- Keeps the loose tracks of a resistance grid in one plane along a long edge. The grid is 1 mm thick, 330 mm long, and stands on edge at about 350 °C.
- Datum: the grid's edge, with distances measured inward from it.
- A flat mica strip, 0.5 mm thick and 316 mm long, lies on each face of the grid, from 3 mm outside its edge to 15 mm inside. The bar must touch only mica, not the tracks.
- Tracks may sag 1.3 mm toward the bar when hot.
- Two 3 mm rivets, 298 mm apart and 6 mm inside the edge, go through bar, mica and grid. One is fixed in the grid, which makes the bar live; the other stands in a mica washer, so that the bar does not short the grid, and can slide 2 mm each way.
- The next grid is 20 mm away; leave at least 10 mm for air.
- It goes on after the mica has been laid.
- 16,000 a year.

A channel folded over the edge holds both faces at once. I make it of 1 mm stainless 430, which resists scaling at 350 °C and, being ferritic, grows much like the grid: 298 × 11×10⁻⁶ × 330 = 1.1 mm, inside the 2 mm of slide.

One constant section at 16,000 a year suits roll forming. The strip leaves the rolls with each leg 5° open, a mouth of about 4.3 mm, so it passes over the 2 mm stack without scraping the mica. It is then pressed shut to a stop.

The legs are 13.5 mm long and end 4.5 mm before the mica does, so the tracks stay covered beyond the steel. The back is a half round that stands clear of the grid's edge by 3.9 mm, three times the sag. Closed, the bar is only 4 mm thick, which leaves 16 mm to the next one, or about 12 between rivet heads. It is 310 mm long, with 3.2 mm rivet holes.

CAD program (build123d, mm):

```python
"""Edge bar. The x axis lies 3 mm outside the grid's edge, level with the outer edges of the mica; y points away from the grid."""

from build123d import *

SIDES = (-1, 1)
ROD_PITCH = 298
GRID_T = 1
MICA_T = 0.5
MICA_W = 18
BAR_T = 1
BAR_LEG = 13.5
BAR_L = 310
RIVET_HOLE = 3.2
RIVETS_X = [s * ROD_PITCH / 2 for s in SIDES]
BAR_GAP = GRID_T + 2 * MICA_T
flare = 0

with BuildPart() as bar:
    with BuildSketch(), Locations((0, (BAR_GAP + BAR_T) / 2)):
        Rectangle(BAR_L, BAR_T)
    revolve(axis=Axis.X, revolution_arc=90 - flare)
    extrude(bar.faces().sort_by(Axis.Y)[0], amount=BAR_LEG)
    mirror(about=Plane.XY)
    with Locations([(x, -MICA_W / 2) for x in RIVETS_X]):
        Hole(RIVET_HOLE / 2)

result = bar.part
```
